A motor turns this part at up to 7,000 rpm with 0.72 N m. Through a flexible ball bearing it must press a thin toothed rim out of round. Heights are measured back from the bearing's front face.

- Bearing: 35.56 mm bore, 5.2 mm wide; its inner race must not creep. Ball and both races, pressed together, measure 6.745 mm radially. Radial play is only 0.02 mm, so the fit must be light.
- Toothed rim: 49.1 mm bore, to be lifted 0.21 mm at two opposite places and drawn in as much between them.
- Grease shield: a 0.3 mm ring behind the bearing, to be clamped against it.
- Motor shaft: 20 mm H7 bore, four M3 threads on a 26 mm circle, usable from either side. The shaft gives all support.

Rims vary slightly, so the lift must be selectable without changing the bearing's fit. Plan for 3,000 a year.

The lift depends on how true the oval is to the bore, so both are finished in one holding. The blank is turned from tempered 42CrMo4 bar and the oval is milled.

The mean diameter is 35.575 mm, a 0.015 mm press fit that nominally stays within the bearing's play. The out-of-round follows from the stack: 24.55 + 0.21 − 6.745 − 17.7875 = 0.2275 mm. The seat therefore measures 36.03 × 35.12 mm. Other grades change this value in 0.005 mm steps and keep the mean diameter, so the lift can be matched to a rim and the fit stays the same.

Behind the seat, a 39.6 mm rim is the shoulder for shield and bearing. It starts 5.5 mm back, which leaves room for the 0.3 mm shield.

The rear is dished 2.5 mm deep. The M3 threads run through the remaining 5.4 mm land and are countersunk on both faces for use from either side, which leaves 5 mm of full thread.

CAD program (CadQuery, mm):

```python
"""Cam. Oval seat for the wave bearing, major axis on X; a dished rim behind it is the shoulder.

Built with z = 0 at the cam's rear face and +Z to the front, so the bearing's front face is at z = CAM_H.
CAM_Z, WAVE_Z and FLEX_H are heights above the rear face of the reducer's flange.
"""

import cadquery as cq

EDGE = 0.3
M3 = 3
M3_SINK_D = 3.4
MODULE = 0.21
WAVE = MODULE  # over the balls the toothed rim stands out by this on the major axis, and in on the minor axis
FLEX_H, FLEX_BORE_D = 18.7, 49.1
WAVE_BORE_D, WAVE_D, WAVE_W = 35.56, 49.07, 5.2  # flexible ball bearing, size 20
WAVE_PLAY, CAM_FIT = 0.02, 0.015  # the bearing's radial play
CAM_D = WAVE_BORE_D + CAM_FIT
WAVE_SECTION = (WAVE_D - WAVE_BORE_D - WAVE_PLAY) / 2  # a ball and both races, pressed together
OVAL = FLEX_BORE_D / 2 + WAVE - WAVE_SECTION - CAM_D / 2  # cam and bearing together lift the flexspline by WAVE
CAM_BORE_D, CAM_PCD, CAM_HOLES = 20, 26, 4
CAM_Z, CAM_RIM_D = 10.8, 39.6
DISH_D, LAND_D, DISH_DEPTH = 38.5, 32.5, 2.5
CAM_H = FLEX_H - CAM_Z
WAVE_Z = FLEX_H - WAVE_W
SHIELD_T = 0.3
CAM_RIM_H = WAVE_Z - SHIELD_T - CAM_Z


def oval(d):
    return d / 2 + OVAL, d / 2 - OVAL


cam = (
    cq.Workplane("XY")
    .circle(CAM_RIM_D / 2)
    .extrude(CAM_RIM_H)
    .faces(">Z")
    .workplane()
    .ellipse(*oval(CAM_D))
    .extrude(CAM_H - CAM_RIM_H)
    .faces(">Z")
    .edges()
    .chamfer(EDGE)
    .cut(cq.Workplane(obj=cq.Solid.makeCone(DISH_D / 2, LAND_D / 2, DISH_DEPTH)))
    .faces(">Z")
    .workplane()
    .hole(CAM_BORE_D)
    .edges("%CIRCLE")
    .edges(cq.selectors.RadiusNthSelector(0))
    .chamfer(EDGE)
)

for height, normal in ((CAM_H, (0, 0, 1)), (DISH_DEPTH, (0, 0, -1))):
    face = cq.Workplane(cq.Plane((0, 0, height), (1, 0, 0), normal))
    cam = cam.copyWorkplane(face).polarArray(CAM_PCD / 2, 0, 360, CAM_HOLES).cskHole(M3, M3_SINK_D, 90)

result = cam
```
